Four vertical axes of a drilling machine are each driven by a ball screw that hangs from a bearing pair, with a servo above it. This part holds bearings and servo in line on an upright plate.

Datum: the screw's axis, at the lower face of the lower bearing.
- Plate: face 75 mm behind the axis, 130 mm wide, ending 100 mm above the datum; M6 threads 33 mm either side, at heights 38 and 66.
- Bearings: two, 28 mm outside, 8 mm wide each, pushed in from below. Their cap is 54 mm across, with four M4 screws on a 42 mm circle.
- Servo: face at height 100, 80 mm square, pilot 70 x 3 mm, four M5 screws on a 90 mm circle.
- Coupling: 40 mm across, from height 38 to 86; its clamp screws must be reachable.
- Thrust: 1.36 kN rated, 4.1 kN peak, either way.
- 240 a year, indoors.

Bearing and servo seats must share one axis, so I put both in one piece, milled from 6061-T6 and anodised with the seats masked. At 240 a year casting tools would not pay.

From the side it is a C on a 100 mm sole: a 21 mm bearing block, a 45 mm thick back and a 16 mm motor wall. The open front gives access to the coupling, which clears the back by 10 mm. A 44 mm bore lets it through the motor wall.

The bearing seat is 28 mm across and 16 mm deep, with a 5 mm shoulder behind it, bored 24 mm. At peak thrust the block bends at its root: 4,100 x 30 / (90 x 21² / 6) = 19 N/mm², low for this alloy. Radii of 11 mm ease both inner corners.

The pilot recess is 5 mm deep for a 3 mm pilot, so the flange seats on its face. Four 6.6 mm holes run through the back to the plate.

CAD program (CadQuery, mm):

```python
"""Z housing."""

import cadquery as cq

PITCHES = {3: 0.5, 4: 0.7, 5: 0.8, 6: 1, 8: 1.25, 10: 1.5, 12: 1.75, 16: 2, 20: 2.5, 24: 3}
CLEAR = {3: 3.4, 4: 4.5, 5: 5.5, 6: 6.6, 8: 9, 10: 11, 12: 13.5, 16: 17.5, 20: 22}
LEAD_IN = 0.5
CENTRE_H = 75

# mount
bearing_d, bearing_w, shoulder = 28, 8, 24
cap_d, cap_pcd, cap_bolt = 54, 42, 4
width, block_l, floor, wall_t, length = 90, 21, 30, 16, 100
bolt, bolt_x, bolt_zs = 6, 33, (38, 66)

# servo
pilot, servo_pcd, servo_bolt, coupling_d = 70, 90, 5, 40


def tapped(places, size, depth):
    """Blind threads; the tap drill runs three pitches further."""
    pitch = PITCHES[size]
    return places.cboreHole(round(size - pitch, 1), size, depth, depth + 3 * pitch)


half, wall, top = width / 2, length - wall_t, cap_d / 2 + 2
section = [
    (-CENTRE_H, 0),
    (top, 0),
    (top, block_l),
    (-floor, block_l),
    (-floor, wall),
    (half, wall),
    (half, length),
    (-CENTRE_H, length),
]

housing = (
    cq.Workplane("YZ")
    .polyline(section)
    .close()
    .extrude(half, both=True)
    .edges("|X")
    .edges(cq.selectors.BoxSelector((-1, -floor - 1, block_l - 1), (1, -floor + 1, wall + 1)))
    .fillet(11)
)

# bearing seat and shoulder
housing = (
    housing.faces("<Z")
    .workplane(origin=(0, 0, 0))
    .cboreHole(shoulder, bearing_d, 2 * bearing_w, block_l)
    .faces("<Z")
    .edges("%CIRCLE")
    .chamfer(LEAD_IN)
)

# servo pilot and coupling clearance
housing = (
    housing.faces(">Z")
    .workplane(origin=(0, 0, length))
    .cboreHole(coupling_d + 4, pilot, 5, length - wall + 11)
    .faces(">Z")
    .edges("%CIRCLE")
    .chamfer(LEAD_IN)
)

housing = tapped(
    housing.faces("<Z").workplane(origin=(0, 0, 0)).polarArray(cap_pcd / 2, 0, 360, 4),
    cap_bolt,
    2 * cap_bolt + 1,
)
housing = tapped(
    housing.faces(">Z").workplane(origin=(0, 0, length)).polarArray(servo_pcd / 2, 45, 360, 4),
    servo_bolt,
    wall_t - 6,
)

housing = (
    housing.faces("<Y")
    .workplane(origin=(0, -CENTRE_H, 0))
    .pushPoints([(x, z) for x in (-bolt_x, bolt_x) for z in bolt_zs])
    .hole(CLEAR[bolt], CENTRE_H - floor)
)

result = housing
```
